Datum: x from the centreline, y rearward from the tray's front face, z up from its underside; mm.
- Job: carries every piece of a plug-in fan tray and slides in a switch's bay
- Bay: 101.5 wide, 41.65 high. The tray may be offered 2 high or low.
- Left bay wall: groove 10 wide, 1.8 deep, centred at z 20. A tray upside down, or at a bay with its groove elsewhere, must stop within 15 of entry.
- Front plate: 1 thick; its folded edges reach y 5.5 at the floor and 5.1 at the top
- M2.5 threads inside each wall: (y 19, z 34), (33, 34), (44.2, 11), (44.2, 31), (90, 11), (90, 31)
- M2.5 threads above the floor: x ±25, y 12; x ±26, y 44.2
- Clinched standoff: 4.2 hole at x 0, y 66
- Two 40 high fans stand on the floor
- Loads: 150 N forward through the four front-plate screws
- Dry indoor air; 20,000 a year

The fans take 40 of the 41.65 mm, so the floor has to be thin and there can be no roof. One strip of 1 mm galvanised steel, folded into a floor and two walls, gives 101 x 41.4 outside. A progressive die suits the volume.

Entry is solved in the same sheet. The walls' noses taper 4 mm over 7 at top and bottom. Two skis, 34 wide and turned up 25°, rise 3.4 mm, more than the 2 mm error.

The key is a strap lanced from the left wall, 1.5 proud with 45° flanks. It stretches by about 1.2 mm over 9, or 14%, which soft sheet bears. Its cut edge lies 10 mm behind the nose tips and stops a wrong tray there.

Screw holes are countersunk to 4.3 mm, so that 4 mm heads stay under the sliding faces. The front corners are cut back to clear the front plate's folds. At 150 N each front screw's head bears with 37.5 N on its countersink, about 3.4 x 0.55 mm of sheet, 20 MPa.

CAD program (CadQuery, mm):

```python
"""Chassis."""

import math
import cadquery as cq

WIDTH, HEIGHT, DEPTH = 101, 41.4, 109
T = 1
BEND_R = 1
SEAM = 0.2
CORNER_R = 0.8
FLANGE_END = 4  # from a screw's centre to the edge of its flange
FLUSH_CLEAR = 2.9
SINK_D = 4.3
CLINCH_HOLE = 4.2  # takes a self-clinching M3 standoff
NOSE_L, NOSE_DROP = 7, 4  # lead-in of each wall
FLOOR_END, SKI_X, SKI_W, SKI_L, SKI_ANGLE = 99, 30, 34, 8, 25  # lead-in of the floor
KEY_Y, KEY_Z, KEY_L, KEY_W, KEY_H = 97, 20, 9, 4, 1.5  # on the left wall, at a height that stands for the air direction
FLOOR_Y = 5.6
DECK, LOW_DECK = 23, 16  # how far the front plate runs back inside the tray, at the top and on the floor
TAB_Y, TAB_Z, DECK_SCREW_X = DECK - FLANGE_END, 34, 25  # their screws
COVER_Y = 5.4  # the walls' top corners are cut back to here, behind the front plate's upper fold
COVER_END = 40
COVER_SCREW_Y = 33
FAN_X = 26
SIDE_SCREWS = (11, 31)
BRACKET_SCREW_Y = COVER_END + SEAM + FLANGE_END
BRIDGE_SCREW_Y = 90
STANDOFF_Y = 66
SIDES = (-1, 1)
WALL_FIXINGS = [(TAB_Y, TAB_Z), (COVER_SCREW_Y, TAB_Z),
                *[(y, z) for y in (BRACKET_SCREW_Y, BRIDGE_SCREW_Y) for z in SIDE_SCREWS]]
FLOOR_FIXINGS = [(DECK_SCREW_X, LOW_DECK - FLANGE_END), (FAN_X, BRACKET_SCREW_Y)]


def floor_ski():
    """Turned up, it lifts the floor over the bay's sill."""
    angle = math.radians(SKI_ANGLE)
    sin, cos = math.sin(angle), math.cos(angle)
    outer_r = BEND_R + T
    bend = T - outer_r * math.tan(angle / 2)  # where the bend starts
    tip = (T + SKI_L * cos, SKI_L * sin)
    return (
        cq.Workplane("YZ")
        .moveTo(0, 0)
        .lineTo(bend, 0)
        .tangentArcPoint((bend + outer_r * sin, outer_r * (1 - cos)), relative=False)
        .lineTo(*tip)
        .lineTo(tip[0] - T * sin, tip[1] + T * cos)
        .lineTo(bend + BEND_R * sin, outer_r - BEND_R * cos)
        .tangentArcPoint((bend, T), relative=False)
        .lineTo(0, T)
        .close()
        .extrude(SKI_W / 2, both=True)
        .faces(">Y").edges("not |X").fillet(SKI_L / 2)
    )


def wall_key():
    """A strap lanced out of the wall. Upside down, or at a bay that blows the other way, its cut edge stops the tray at the mouth."""
    foot, top = KEY_L / 2, KEY_L / 2 - KEY_H
    return (
        cq.Workplane("XZ")
        .polyline([(T, -foot), (0, -foot), (-KEY_H, -top), (-KEY_H, top),
                   (0, foot), (T, foot), (T - KEY_H, top), (T - KEY_H, -top)])
        .close()
        .extrude(KEY_W / 2, both=True)
    )


half, edge = WIDTH / 2, BEND_R + 1.5 * T

inside = (
    cq.Workplane("XY", origin=(0, T, T))
    .box(WIDTH - 2 * T, DEPTH - T, HEIGHT - T, centered=(True, False, False))
    .edges("|Y and <Z").fillet(BEND_R)
)
# room for the faceplate's lips, and the walls' noses
outline = (
    cq.Workplane("YZ")
    .polyline([
        (T, edge), (FLOOR_Y, edge), (FLOOR_Y, 0), (FLOOR_END, 0), (FLOOR_END, edge),
        (DEPTH - NOSE_L, edge), (DEPTH, edge + NOSE_DROP),
        (DEPTH, HEIGHT - NOSE_DROP), (DEPTH - NOSE_L, HEIGHT),
        (COVER_Y, HEIGHT), (COVER_Y, HEIGHT - edge), (T, HEIGHT - edge),
    ])
    .close()
    .extrude(WIDTH, both=True)
)
chassis = (
    cq.Workplane("XY", origin=(0, T, 0))
    .box(WIDTH, DEPTH - T, HEIGHT, centered=(True, False, False))
    .edges("|Y and <Z").fillet(BEND_R + T)
    .cut(inside)
    .intersect(outline)
    .edges("|X and (<Y or >Y or >Z)").fillet(CORNER_R)
)

for s in SIDES:
    chassis = chassis.union(floor_ski().translate((s * SKI_X, FLOOR_END, 0)))

key_at = (-half, KEY_Y, KEY_Z)
key_slot = cq.Workplane("XY").box(T, KEY_W, KEY_L, centered=(False, True, True))
chassis = chassis.cut(key_slot.translate(key_at)).union(wall_key().translate(key_at))

chassis = (
    chassis
    .copyWorkplane(cq.Workplane("YZ", origin=(half, 0, 0)))
    .pushPoints(WALL_FIXINGS)
    .cskHole(FLUSH_CLEAR, SINK_D, 90, T)
    .copyWorkplane(cq.Workplane("ZY", origin=(-half, 0, 0)))
    .pushPoints([(z, y) for y, z in WALL_FIXINGS])
    .cskHole(FLUSH_CLEAR, SINK_D, 90, T)
    .copyWorkplane(cq.Workplane("YX"))
    .pushPoints([(y, s * x) for s in SIDES for x, y in FLOOR_FIXINGS])
    .cskHole(FLUSH_CLEAR, SINK_D, 90, T)
    .copyWorkplane(cq.Workplane("XY", origin=(0, 0, T)))
    .pushPoints([(0, STANDOFF_Y)])
    .hole(CLINCH_HOLE, T)
)

result = chassis
```
